The open top of a mower's pyramid-shaped hood needs a lid that also carries the navigation scanner. The opening's rim is 248 × 214 mm outside, with a flat flange 24 mm wide all round, and the lid is bedded on it in 1 mm of sealant. From the centre, the scanner's round foot, 116 mm across and sealed by a ring near its edge, is held by four M5 screws on a 102 mm circle at 45°. Its cable comes down the middle in a grommet for a 22 mm hole. A satellite antenna with an M12 stud stands 88 mm behind. The scanner and its foot weigh about 0.75 kg, and trucks shake them at 3 g. Rain falls straight on it, and 50 are wanted each year.

Keeping water out matters more here than strength: at 3 g the scanner and its foot pull with only 22 N. The lid is a flat piece of laser-cut 5052-H32, 2 mm thick, which gives the scanner's sealing ring an even face and has no bends to leak or distort.

It measures 252 × 218 mm, 2 mm over the rim on every side, so water drips off outside the sealant joint. The corners are rounded to 3 mm.

Four 5 mm rivet holes on a 180 × 188 mm pattern fall on the flanges. The scanner's four 5.5 mm holes fall inside the opening, where nuts can be reached from below. A 22 mm hole takes the cable's grommet and a 12.3 mm hole the antenna's stud. Every hole lies under a rivet, a foot or a nut, so none is left open to the rain.

The model, in FreeCAD:

```python
"""Hood cap."""

import math
import FreeCAD as App
import Part
from FreeCAD import Vector

CLEAR = {3: 3.2, 4: 4.5, 5: 5.5, 6: 6.6, 8: 9, 10: 11}  # clearance holes
TOP_L = 248
TOP_W = 214
STRIP_T = 2
CAP_RIVETS = (180, 188)
RIVET_HOLE = 5
PUCK_X = -88
LIDAR_BASE_PCD = 102
LIDAR_CABLE_HOLE = 22
BOTH = (1, -1)


def polar(r, degrees):
    return r * math.cos(math.radians(degrees)), r * math.sin(math.radians(degrees))


def circle_of(pcd, count, start=0):
    return [polar(pcd / 2, start + 360 * k / count) for k in range(count)]


def corners_of(length, width):
    return [(a * length / 2, b * width / 2) for a in BOTH for b in BOTH]


LIDAR_BASE_SCREWS = circle_of(LIDAR_BASE_PCD, 4, 45)

length, width = TOP_L + 4, TOP_W + 4
plate = Part.makeBox(length, width, STRIP_T, Vector(-length / 2, -width / 2, 0))
plate = plate.makeFillet(3, [e for e in plate.Edges if e.BoundBox.ZLength > STRIP_T / 2])

holes = []
for places, d in ((corners_of(*CAP_RIVETS), RIVET_HOLE), (LIDAR_BASE_SCREWS, CLEAR[5]), ([(0, 0)], LIDAR_CABLE_HOLE), ([(PUCK_X, 0)], 12.3)):
    for x, y in places:
        holes.append(Part.makeCylinder(d / 2, STRIP_T + 2, Vector(x, y, -1)))

result = plate.cut(holes)
Part.show(result)
```
